Design the input pinion of a 10:1 planetary stage, which takes up to 3.8 N m at 3,000 rpm, and 6,000 for short moves. It is fixed in a steel hub whose 8 H7 bore runs from z = 0 to 6, with a 14 mm bore below z = 0 in which the motor shaft ends at z = -1.5; it drives three planets of 48 teeth, module 0.4, 20°, shifted -0.5, on a 12 mm radius at z = 12.4 to 24.4, and a wall closes the space at z = 25. No bearing supports the far end, the gear runs in grease, and the yearly need is 5,000.

For 10:1 the sun has 12 teeth. Shifted +0.5 they avoid undercut and measure 6 mm over the tips. Sun and shank are one piece of 16MnCr5, hobbed and case-hardened, with the shank ground.

The teeth run from z = 12.2 to 24.5 and so cover the planets. There is no neck behind them: the 18 mm hob runs out in the full 6 mm diameter by z = 8.3, just clear of the cone to the shank. The weakest section is the 4.2 mm root, where 3.8 N m gives about 260 MPa of shear if the teeth are ignored. The free end centres itself among the three planets.

The sun winds up most at the motor's end, so both flanks are eased there by 0.008 mm, fading out over 7 mm.

The shank is 8.04 mm and is pressed in from the motor's side until its 10.4 mm head stops on the hub's floor. The head is 1 mm thick and clears the motor shaft by 0.5 mm.

The model, in CadQuery:

```python
"""Sun. Cut on its own shank, with no neck: the hob runs out in the full diameter. The free end centres itself among the planets; z = 0 stops on the hub's floor."""

import math
import cadquery as cq

FIT = 0.02  # the cut gap reaches this far past the tips
SUN_PRESS = 0.04  # interference of the sun's ground h6 shank in the hub's reamed H7 hole; it carries the motor's torque
EDGE = 0.4  # lead-in chamfer
MODULE, PRESSURE_ANGLE = 0.4, 20
SUN_TEETH = 12
SHIFT = 0.5  # the sun outward, planets and ring inward
LEAD_RELIEF, LEAD_RELIEF_L = 0.008, 7  # off each flank at the motor's end, and its length
SUN_TIP_D = MODULE * (SUN_TEETH + 2 + 2 * SHIFT)
SHANK_D, SHANK_L, SUN_HEAD_D, SUN_HEAD_L, SUN_CONE_L = 8, 6, 10.4, 1, 1.5
SUN_TEETH_FROM, SUN_W, HOB_D = 12.2, 12.3, 18


def polar(r, angle):
    return (r * math.cos(math.radians(angle)), r * math.sin(math.radians(angle)))


def flank(teeth, shift, thinning, r0, r1, count=5):
    """Points (radius, degrees from the tooth's middle) of an involute flank."""
    alpha = math.radians(PRESSURE_ANGLE)
    base = MODULE * teeth / 2 * math.cos(alpha)
    half = (math.pi / 2 + 2 * shift * math.tan(alpha) - thinning / MODULE) / teeth + math.tan(alpha) - alpha
    radii = [max(r0, base) + (r1 - max(r0, base)) * (k / (count - 1)) ** 1.5 for k in range(count)]
    rolls = [math.acos(min(1, base / r)) for r in radii]
    return [(r, math.degrees(half - math.tan(a) + a)) for r, a in zip(radii, rolls)]


SUN_TOP, SUN_ROOT_R = SUN_TEETH_FROM + SUN_W, MODULE * (SUN_TEETH / 2 - 1.25 + SHIFT)
# corners (diameter, z), the head's edges with half the chamfer
SUN_OUTSIDE = [(SUN_HEAD_D - EDGE, -SUN_HEAD_L), (SUN_HEAD_D, -SUN_HEAD_L + EDGE / 2),
               (SUN_HEAD_D, -EDGE / 2), (SUN_HEAD_D - EDGE, 0),
               (SHANK_D + SUN_PRESS, 0), (SHANK_D + SUN_PRESS, SHANK_L),
               (SUN_TIP_D, SHANK_L + SUN_CONE_L), (SUN_TIP_D, SUN_TOP - EDGE), (SUN_TIP_D - 2 * EDGE, SUN_TOP)]


def sun_gap(z, relief):
    """The section at z of the gap that lies on +x."""
    side = [(r, 180 / SUN_TEETH - angle) for r, angle in flank(SUN_TEETH, SHIFT, 2 * relief, SUN_ROOT_R, SUN_TIP_D / 2 + FIT)]
    (foot, foot_angle), (tip, tip_angle) = side[0], side[-1]
    return (
        cq.Workplane("XY", origin=(0, 0, z))
        .moveTo(*polar(SUN_ROOT_R, -foot_angle))
        .lineTo(*polar(foot, -foot_angle))
        .spline([polar(r, -angle) for r, angle in side[1:]], includeCurrent=True)
        .threePointArc((tip, 0), polar(tip, tip_angle))
        .spline([polar(r, angle) for r, angle in side[-2::-1]], includeCurrent=True)
        .lineTo(*polar(SUN_ROOT_R, foot_angle))
        .close()
    )


first = sun_gap(SUN_TEETH_FROM, LEAD_RELIEF)
sections = [first, sun_gap(SUN_TEETH_FROM + LEAD_RELIEF_L, 0), sun_gap(SUN_TOP, 0)]
teeth_gap = cq.Solid.makeLoft([section.val() for section in sections], True)
hob_x = SUN_ROOT_R + HOB_D / 2
gap = cq.Workplane(obj=teeth_gap).union(first.revolve(30, (hob_x, 0), (hob_x, -1)))

sun = (
    cq.Workplane("XZ")
    .polyline([(0, -SUN_HEAD_L), *[(d / 2, z) for d, z in SUN_OUTSIDE], (0, SUN_TOP)])
    .close()
    .revolve(360, (0, 0), (0, 1))
)
for k in range(SUN_TEETH):
    sun = sun.cut(gap.rotate((0, 0, 0), (0, 0, 1), (k + 0.5) * 360 / SUN_TEETH))

result = sun
```
